Wanted: the rotating hub at a wafer robot's wrist, 200 a year. A belt turns it and the hand is bolted on top. It must turn half as far as the 17-tooth wheel that drives it.

z = 0 is the hand's seat, heights negative downward.

- Hand: recess 50 mm across, 1 mm deep; four M3 screws on a 42 mm circle, the first at 45°; 3 mm dowel holes on the same circle at 0° and 165°.
- Belt: 5GT, 9 mm wide, middle at −14.4. It can climb and must be held down. A groove lies 1.3° anticlockwise of the first dowel, seen from above.
- Bearings: two, 32 mm outside, with spacer 19 mm high. Shims of 0.2 mm and up go on top. The bearings' post is 23.5 mm across below them.
- Room: cavity radius 30, floor at −23; lid from −5 to −2 with a 51.5 mm hole.

Loads: 3.1 N m tilt, 4 N m torque. Clean, dry air.

Half the turn of 17 teeth means 34, which gives a tip diameter of 52.97 mm. Torque of 4 N m is only 148 N in the belt, so 6061 teeth suffice and keep the arm's end light.

I turn pilot and bearing seat in one chucking, so hand and bearings share an axis. The grooves are milled next, and jaws that locate on the first groove set the dowel holes, which keeps the 1.3° true.

The teeth run from −21 to −9.5. Above them a 57 mm flange stops the belt from climbing; it stands 0.4 mm over the belt's edge and 1.5 mm inside the cavity wall. The neck, 49.97 mm, fits the hand's recess and leaves a narrow gap in the lid.

The bearing bore is 19.18 mm deep, so the thinnest shim stands 0.02 mm proud and the hand nips the outer rings. Dowels at 0° and 165° let the hand go on only one way.

The model, in CadQuery:

```python
"""Wrist hub."""

import math
import cadquery as cq


def polar(radius, *angles):
    return [(radius * math.cos(math.radians(a)), radius * math.sin(math.radians(a))) for a in angles]


def bolt_circle(diameter, count, start=0):
    return polar(diameter / 2, *(start + 360 * k / count for k in range(count)))


def pitch_radius(teeth):
    return teeth * BELT_PITCH / (2 * math.pi)


def tip_diameter(teeth):
    return round(2 * (pitch_radius(teeth) - BELT_LAND), 2)


PITCH = {2: 0.4, 3: 0.5, 4: 0.7, 5: 0.8, 6: 1, 8: 1.25}
TAP_DRILL = {2: 1.6, 3: 2.5, 4: 3.3, 5: 4.2, 6: 5, 8: 6.8}
DOWELS = {"Dowel": (4, 10), "Fork pin": (3, 10), "Pivot dowel": (3, 8), "Pusher dowel": (2.5, 8)}  # ISO 2338: diameter, length
PLAY, PRESS = 0.03, 0.02  # off the shaft of a slip fit; off the hole of a pressed pin, and half of it off that of a pressed ring
BELT_PITCH = 5
BELT_LAND = 0.57
GT = dict(name="5GT", tooth=(1.49, 1.93), groove=(1.47, 1.93))  # the arm's high-torque belts run in zero-backlash grooves, which seat each tooth and nip its flanks
GROOVE_TIP, GROOVE_FLARE = 0.45, (10, 6)  # radius at a groove's mouth and a belt tooth's root; the flanks' flare up to 25 teeth, and above
RIM = 1.5  # the thickness of a pulley's flange
BEARINGS = {"6201": (12, 18.4, 32, 10), "62201": (12, 18.4, 32, 14), "6802": (15, 17.9, 24, 5), "6902": (15, 19.2, 28, 7), "71804": (20, 23.8, 32, 7)}  # bore, inner ring, outside, width
WRIST_TEETH = 34
WRIST_FACE = 11.5
HUB_D = 50
HUB_LEDGE = 29
HUB_SCREWS = bolt_circle(42, 4, 45)
SPACER_L = 5
BEARING_STACK = 2 * BEARINGS["71804"][3] + SPACER_L
HUB_SHIM, HUB_NIP = (28, 31.9, 0.2), 0.02
HUB_BORE = BEARING_STACK + HUB_SHIM[2] - HUB_NIP
HUB_DOWELS = polar(21, 0, 165)
WRIST_HUB_L = 21
WRIST_CLOCK = 1.3


def drilled(body, points, diameter, depth):
    """Flat-bottomed holes, down from the top face at z = 0."""
    return body.copyWorkplane(cq.Workplane("XY")).pushPoints(points).hole(diameter, depth)


def tapped(body, points, m, depth):
    """A blind thread, drilled three pitches deeper."""
    body = drilled(body, points, m, depth)
    return drilled(body, points, TAP_DRILL[m], depth + 3 * PITCH[m])


def doweled(body, points, pin):
    """A blind reamed hole for half a pressed dowel, drilled deeper than the reamer goes."""
    d, length = DOWELS[pin]
    body = drilled(body, points, round(d - PRESS, 2), length / 2)
    return drilled(body, points, d - 0.1, length / 2 + 1.5)


def lathe_section(outside, inside, edge):
    """Half the section of a turned piece. Each list is steps (diameter, from z, to z), rising; outer corners are chamfered."""
    loop = [(d / 2, z) for d, *zs in outside for z in zs] + [(d / 2, z) for d, *zs in inside for z in zs][::-1]
    points = []
    for before, here, after in zip(loop[-1:] + loop, loop, loop[1:] + loop[:1]):
        corner = cq.Vector(*here)
        back, on = cq.Vector(*before) - corner, cq.Vector(*after) - corner
        size = min(edge, 0.4 * back.Length, 0.4 * on.Length)
        ends = [corner + way.normalized() * size for way in (back, on)] if back.cross(on).z < 0 else [corner]
        points += [(p.x, p.y) for p in ends]
    return points


def groove(teeth, form, face):
    """A pulley's groove on +x: a round bottom, flared flanks, and a radius at the tip of each tooth."""
    tips, flare, (radius, depth) = tip_diameter(teeth) / 2, GROOVE_FLARE[teeth > 25], form["groove"]
    bottom = cq.Vector(tips - depth + radius, 0)
    along, across = cq.Vector(*polar(1, flare)[0]), cq.Vector(*polar(1, flare + 90)[0])
    foot = bottom + across * (radius + GROOVE_TIP)
    flank = math.sqrt((tips - GROOVE_TIP) ** 2 - foot.dot(across) ** 2) - foot.dot(along)
    centre = foot + along * flank  # of the tip's radius
    out = centre.normalized()

    low = bottom + across * radius
    low_mid = bottom + cq.Vector(*polar(radius, (270 + flare) / 2)[0])
    high = centre - across * GROOVE_TIP
    high_mid = centre + (out - across).normalized() * GROOVE_TIP
    mouth, beyond = out * tips, out * (tips + 1)
    return (
        cq.Workplane("XY")
        .moveTo(bottom.x - radius, 0)
        .threePointArc((low_mid.x, low_mid.y), (low.x, low.y))
        .lineTo(high.x, high.y)
        .threePointArc((high_mid.x, high_mid.y), (mouth.x, mouth.y))
        .lineTo(beyond.x, beyond.y)
        .lineTo(tips + 1, 0)
        .mirrorX()
        .extrude(face)
    )


def toothed(body, teeth, z, face, clock, form):
    """Cuts a pulley's grooves, the first so many degrees from +x."""
    one = groove(teeth, form, face).val()
    grooves = (
        cq.Workplane("XY", origin=(0, 0, z))
        .polarArray(0, clock, 360, teeth)
        .eachpoint(lambda place: one.moved(place))
    )
    return body.cut(grooves)


teeth = WRIST_TEETH
length = WRIST_HUB_L
face = WRIST_FACE
clock = WRIST_CLOCK

tips, rim = tip_diameter(teeth), face - length
outside = [(tips, -length, rim), (round(tips) + 4, rim, rim + RIM), (HUB_D - PLAY, rim + RIM, 0)]
inside = [(HUB_LEDGE, -length, -HUB_BORE), (BEARINGS["71804"][2] - PRESS / 2, -HUB_BORE, 0)]

hub = (
    cq.Workplane("XZ")
    .polyline(lathe_section(outside, inside, 0.3))
    .close()
    .revolve(360, (0, 0, 0), (0, 1, 0))
)
hub = toothed(hub, teeth, -length, face, clock, GT)
hub = tapped(hub, HUB_SCREWS, 3, 7)
hub = doweled(hub, HUB_DOWELS, "Pivot dowel")

result = hub
```
